Each of the 36 stator slots in a 400 V motor needs a closure that keeps the wires in and insulates them from the iron at the slot's mouth. The slot is 140 mm long and its mouth 3 mm wide; behind the tooth tips, 56.3 mm from the motor's axis, it is 5.4 mm wide and each side leans outward by 5°, and a 0.25 mm liner covers sides and bottom from 56.4 mm on and stands out 5 mm at each end. The closure is pushed in from one end behind the coil, lives in hot oil with winding protectors that open at 130 °C, and is needed 54,000 times a year.

A flat strip would close the mouth but leave wire close to bare iron at both its edges. So this is a U-shaped cap: its back lies on the tooth tips and its legs run 4.5 mm up inside the liner. From the wire to the iron the path along the film is then about 4.4 mm.

The back is 4.9 mm wide, so it can't slip out through the 3 mm mouth. The legs lean 5° like the slot's sides and lie flat on the liner. At 150 mm the cap is as long as the liner and covers the wire 5 mm beyond the iron at each end.

Polyester film suits windings limited to 130 °C. It is 0.35 mm thick, cut on a steel-rule die, which is cheap for 54,000 flat blanks a year, and formed hot with an inside radius of 0.4 mm.

The part in FreeCAD (millimetres):

```python
"""Slot wedge."""

import math
import FreeCAD as App
import Part
from FreeCAD import Vector

stack_length = 140
slot_count = 36
tooth_width = 4.4
slot_start = 56.3
liner_thickness, liner_overhang = 0.25, 5
wedge_thickness, wedge_leg, wedge_bend = 0.35, 4.5, 0.4  # a U of film, whose legs lap inside the liner
slot_end_z = stack_length / 2 + liner_overhang


def tan(degrees):
    return math.tan(math.radians(degrees))


def polar(radius, degrees, z=0):
    return Vector(radius * math.cos(math.radians(degrees)), radius * math.sin(math.radians(degrees)), z)


def slot_half_width(inset, x):
    lean = 180 / slot_count
    return x * tan(lean) - (tooth_width / 2 + inset) / math.cos(math.radians(lean))


def round_corners(shape, corner, radius):
    """Fillet the long edges through a corner and its mirror image across the slot."""
    edges = [e for e in shape.Edges
             if abs(e.CenterOfMass.x - corner.x) < 1e-4 and abs(abs(e.CenterOfMass.y) - corner.y) < 1e-4]
    return shape.makeFillet(radius, edges)


def make_wedge():
    """A cap that lies on the tooth tips of the slot along +x."""
    lean = 180 / slot_count
    leg, inward = polar(1, lean), polar(wedge_thickness, lean - 90)
    heel = Vector(slot_start, slot_half_width(liner_thickness, slot_start), -slot_end_z)
    instep = Vector(slot_start + wedge_thickness,
                    slot_half_width(liner_thickness + wedge_thickness, slot_start + wedge_thickness),
                    -slot_end_z)
    tip = heel + leg * wedge_leg
    half = [heel, tip, tip + inward, instep]
    corners = half + [Vector(p.x, -p.y, p.z) for p in reversed(half)]
    section = Part.Face(Part.makePolygon(corners + [corners[0]]))
    solid = section.extrude(Vector(0, 0, 2 * slot_end_z))
    solid = round_corners(solid, heel, wedge_bend + wedge_thickness)
    return round_corners(solid, instep, wedge_bend)


wedge = make_wedge()

result = wedge
Part.show(result)
```
